Design the outer half of a knee generator's shin housing, 20 a year, to keep out dust and take a 100 N push. From the knee axis (x forward, y up, z outward, mm) it meets the base at z=9 round a lip (to z=10.5, from 1.75 to 2.65 inside the outline, cut away for bosses at the screws and dowels and for the grommet), on a head of radius 38 and an arm tapering from 74 wide to 38 at y=−245, with M2 threads at (±22.5,26.8), (±31.3,−34), (±22.4,−155) and (±16.5,−236), dowels of 2.5 at (±29.4,−60) and a 5 mm cable grommet in the front wall at y=−123. It holds a 38 mm hub flange at z=25.5 with a 26 mm pilot and six M2 screws on a 32 mm circle, and 6x4 bushes from z=21.6 at y=−35.2 and −56.2, over wheels of radius 29.4 at the axis (to z=15.3) and 17.9 at y=−35.2 (to z=20.3), a 25 mm generator at y=−73.7 between its plate at z=10.5 and z=24.5, and a loose sensor lead.

The generator's bell turns only 1 mm below the roof, so a push there must go elsewhere. A rib 2 mm thick rings the bell with 1.2 mm of air, or 0.7 mm where the nearer bush's boss reaches inside it. Its two legs end 0.1 mm above the generator plate and land on it first.

The shell is sintered PA12 with 1.5 mm walls. Its face lies at z = 27 mm over the gears and falls to 19 mm at the tip, where nothing tall lies below.

The seam, the hub's pilot bore, bush seats and dowel holes are milled in one set-up, so both ends of each gear shaft line up. Bush seats are 0.06 mm under size. The dowel holes have 0.05 mm of play, so the cover lifts off by hand.

Bevels along the arm hold six of the screws in counterbores, and two notches in the head's rim take the others. Two hooks under the roof keep the sensor lead off the wheels, but their 2 mm eyes don't grip it: it must be drawn taut over the large wheel and fixed in both with a dab of silicone.

CAD program (build123d, mm):

```python
"""Cover."""

import functools
import math
from build123d import *

HEAD_R, HEAD_EDGE = 38, 1
ARM_L, NECK_HALF, TIP_HALF = 245, 37, 19
FACE_Z, TIP_Z, SLOPE_Y = 27, 19, -100  # the face falls from SLOPE_Y to the tip
BEVEL_W, BEVEL_H = 6, 7
WALL, SEAM_Z = 1.5, 9
LIP_T = 0.9
PRINT_PLAY = 0.25
SCREW_INSET, BOSS_D = 3.2, 6
BEVEL_SCREWS = ((-34, 16), (-155, 12), (-236, 8))  # y, length
NOTCH_R, NOTCH_ANGLE, NOTCH_W, NOTCH_SCREW = 35, 40, 4.4, 6
DOWEL_Y, DOWEL_D, DOWEL_L, DOWEL_Z, DOWEL_PLAY = -60, 2.5, 8, 4, 0.05
NYLON_TIGHT = 0.06
CLEAR = {1.6: 1.8, 2: 2.4, 3: 3.4, 4: 4.5}  # clearance holes
INSERT_L = {2: 4, 3: 4, 4: 6}  # heat-set inserts, d + 1 across
HUB_D, HUB_T, HUB_TOP = 38, 2, 27.5
HUB_PILOT_D = 26
HUB_BOSS_Z = 21.2
HUB_SCREW_R, HUB_SCREWS = 16, 6
LEAD_CLIPS, LEAD_CLIP_Z = ((23, -30), (20, -62)), 19
LEAD_IN = 0.3
STAGES = ((0.8, 72, 16, 9.3, 6), (0.5, 70, 14, 16.3, 4), (0.5, 56, 14, 5.6, 3))
BUSH_D = 6
BUSH_L = 4
BUSH_ZS = (1, 21.6)
BUSH_BOSS_D = 8.6
BUSH_PROUD = 0.3
GEN_D = 25
PLATE_T = 1.5
SHROUD_GAP, SHROUD_T, SHROUD_LEG_ANGLE, SHROUD_LIFT = 1.2, 2, 48, 0.1  # carries a push on the cover past the bell, into the plate
GROMMET_Y = -123
GROMMET_HOLE = 5
TAPER = math.degrees(math.atan((NECK_HALF - TIP_HALF) / ARM_L))
CENTRES = [m * (wheel + pinion) / 2 for m, wheel, pinion, *_ in STAGES]
AXES_Y = [-sum(CENTRES[: k + 1]) for k in range(3)]  # two countershafts and the generator
HUB_SEAT_Z = HUB_TOP - HUB_T
BUSH_SEAT_D = BUSH_D - NYLON_TIGHT
GEN_Z = SEAM_Z + PLATE_T
UP = (Align.CENTER, Align.CENTER, Align.MIN)


def polar(r, angle):
    return r * math.cos(math.radians(angle)), r * math.sin(math.radians(angle))


def half(y):
    return NECK_HALF + (NECK_HALF - TIP_HALF) * y / ARM_L


def face_z(y):
    return FACE_Z + (FACE_Z - TIP_Z) * min(y - SLOPE_Y, 0) / (ARM_L + SLOPE_Y)


NOTCH_ANGLES = (90 - NOTCH_ANGLE, 90 + NOTCH_ANGLE)
SHELL_SCREWS = [(*polar(NOTCH_R, a), NOTCH_SCREW) for a in NOTCH_ANGLES]
SHELL_SCREWS += [(side * (half(y) - SCREW_INSET), y, length) for y, length in BEVEL_SCREWS for side in (-1, 1)]
DOWELS = [(side * (half(DOWEL_Y) - SCREW_INSET), DOWEL_Y) for side in (-1, 1)]
HUB_HOLES = [polar(HUB_SCREW_R, k * 360 / HUB_SCREWS) for k in range(HUB_SCREWS)]
GROMMET = Pos(half(GROMMET_Y), GROMMET_Y, SEAM_Z) * Rot(0, 0, -TAPER) * Rot(0, 90, 0)


def seat_z(length):
    """Where the head of a shell screw of this length bears."""
    return SEAM_Z + length - INSERT_L[2]


def across(y):
    """The plane across the housing at y, with x and z as its axes; it extrudes toward the tip."""
    return Plane.XZ.offset(-y)


def rounds(places, d, z0, z1):
    """Cylinders along z, for bosses and holes."""
    return [Solid.make_cylinder(d / 2, z1 - z0, Plane((x, y, z0))) for x, y, *_ in places]


def mouths(places, d, z, way=1):
    """Lead-in chamfers for holes that open at z, upward (1) or downward (-1)."""
    return [Solid.make_cone(d / 2, d / 2 + LEAD_IN, LEAD_IN, Plane((x, y, z - way * LEAD_IN), z_dir=(0, 0, way))) for x, y, *_ in places]


@functools.cache
def skin(inset):
    """The housing as one solid; with the wall as inset, the room in it."""
    slope = math.atan2(BEVEL_H, BEVEL_W)
    ease = inset * math.tan(slope / 2), inset * math.tan(math.pi / 4 - slope / 2)
    with BuildPart() as body:
        with Locations((0, 0, inset)):
            Cylinder(HEAD_R - inset, FACE_Z - 2 * inset, align=UP)
        chamfer(body.edges().sort_by(Axis.Z)[-1], HEAD_EDGE)
        for y in (0, SLOPE_Y, inset - ARM_L):
            side = [(half(y) - inset, inset), (half(y) - inset, face_z(y) - BEVEL_H - ease[1]), (half(y) - BEVEL_W - ease[0], face_z(y) - inset)]
            with BuildSketch(across(y)):
                Polygon(*side, *[(-x, z) for x, z in reversed(side)], align=None)
        loft(ruled=True)
    return body.part


def wall_bosses(z0, z1):
    """Columns in the wall for the shell screws and the dowels."""
    with BuildPart() as bosses:
        add(rounds(SHELL_SCREWS[2:] + DOWELS, BOSS_D, z0, z1))
        with BuildSketch(Plane.XY.offset(z0)):
            with Locations(*[Location(polar(NOTCH_R + NOTCH_W / 2, a), a) for a in NOTCH_ANGLES]):
                SlotCenterToCenter(NOTCH_W, NOTCH_W + 2 * LIP_T + 0.6)
        extrude(amount=z1 - z0)
        add(skin(WALL / 2), mode=Mode.INTERSECT)
    return bosses.part


def shroud():
    """A rib round the generator's bell, with a leg on each side that ends just over the generator's plate."""
    inside, foot = GEN_D + 2 * SHROUD_GAP, GEN_Z + SHROUD_LIFT
    with BuildPart() as rib:
        with Locations((0, 0, foot)):
            add(ring(inside + 2 * SHROUD_T, inside, FACE_Z - WALL / 2 - foot))
        with BuildSketch():
            with PolarLocations(0, 2):
                Polygon((0, 0), polar(inside, SHROUD_LEG_ANGLE / 2), (0, inside), polar(inside, 180 - SHROUD_LEG_ANGLE / 2), align=None)
        extrude(amount=BUSH_ZS[1] + BUSH_PROUD, mode=Mode.SUBTRACT)
    return rib.part


def ring(outside, bore, length):
    with BuildPart() as part:
        Cylinder(outside / 2, length, align=UP)
        Cylinder(bore / 2, length, align=UP, mode=Mode.SUBTRACT)
    return part.part


countershafts = [(0, y) for y in AXES_Y[:2]]
ceiling = FACE_Z - WALL
with BuildPart() as cover:
    add(skin(0))
    add(skin(WALL), mode=Mode.SUBTRACT)
    split(bisect_by=Plane.XY.offset(SEAM_Z))
    add(wall_bosses(SEAM_Z, FACE_Z))
    # the hub's floor and the bosses
    add(rounds([(0, 0)], HUB_D + 2 * WALL + 0.5, HUB_SEAT_Z - WALL, FACE_Z))
    add(rounds(HUB_HOLES, BOSS_D - 0.5, HUB_BOSS_Z, ceiling) + rounds(countershafts, BUSH_BOSS_D, BUSH_ZS[1] + BUSH_PROUD, FACE_Z))
    with Locations((0, AXES_Y[2])):
        add(shroud())
    for x, y in LEAD_CLIPS:  # hooks for the sensor lead
        with BuildSketch(across(y)):
            with Locations((x, LEAD_CLIP_Z - 2)):
                Rectangle(4, ceiling - LEAD_CLIP_Z + 2.5, align=(Align.CENTER, Align.MIN))
            with Locations((x, LEAD_CLIP_Z)):
                Circle(1, mode=Mode.SUBTRACT)
                Rectangle(3, 1, align=(Align.MIN, Align.CENTER), mode=Mode.SUBTRACT)
        extrude(amount=1.5, both=True)
    add(rounds([(0, 0)], HUB_D + 2 * PRINT_PLAY, HUB_SEAT_Z, FACE_Z) + rounds([(0, 0)], HUB_PILOT_D, SEAM_Z, HUB_SEAT_Z), mode=Mode.SUBTRACT)
    add(rounds(HUB_HOLES, 3, HUB_BOSS_Z, HUB_SEAT_Z) + rounds(countershafts, BUSH_SEAT_D, BUSH_ZS[1], BUSH_ZS[1] + BUSH_L), mode=Mode.SUBTRACT)
    add(rounds(DOWELS, DOWEL_D + DOWEL_PLAY, SEAM_Z, DOWEL_Z + DOWEL_L + 1.5), mode=Mode.SUBTRACT)
    add(mouths(countershafts, BUSH_SEAT_D, BUSH_ZS[1] + BUSH_PROUD, -1) + mouths(DOWELS, DOWEL_D + DOWEL_PLAY, SEAM_Z, -1), mode=Mode.SUBTRACT)
    add(rounds(SHELL_SCREWS, CLEAR[2], SEAM_Z, FACE_Z), mode=Mode.SUBTRACT)
    for screw in SHELL_SCREWS[2:]:  # counterbores in the bevels
        add(rounds([screw], NOTCH_W, seat_z(screw[2]), FACE_Z), mode=Mode.SUBTRACT)
    with BuildSketch(Plane.XY.offset(seat_z(NOTCH_SCREW))):  # screw notches in the head's rim
        with Locations(*[Location(polar(NOTCH_R + NOTCH_W / 2, a), a) for a in NOTCH_ANGLES]):
            SlotCenterToCenter(NOTCH_W, NOTCH_W)
    extrude(amount=FACE_Z, mode=Mode.SUBTRACT)
    with Locations(GROMMET):  # the grommet is caught in the seam
        Cylinder(GROMMET_HOLE / 2, 4 * WALL, mode=Mode.SUBTRACT)

result = cover.part
```
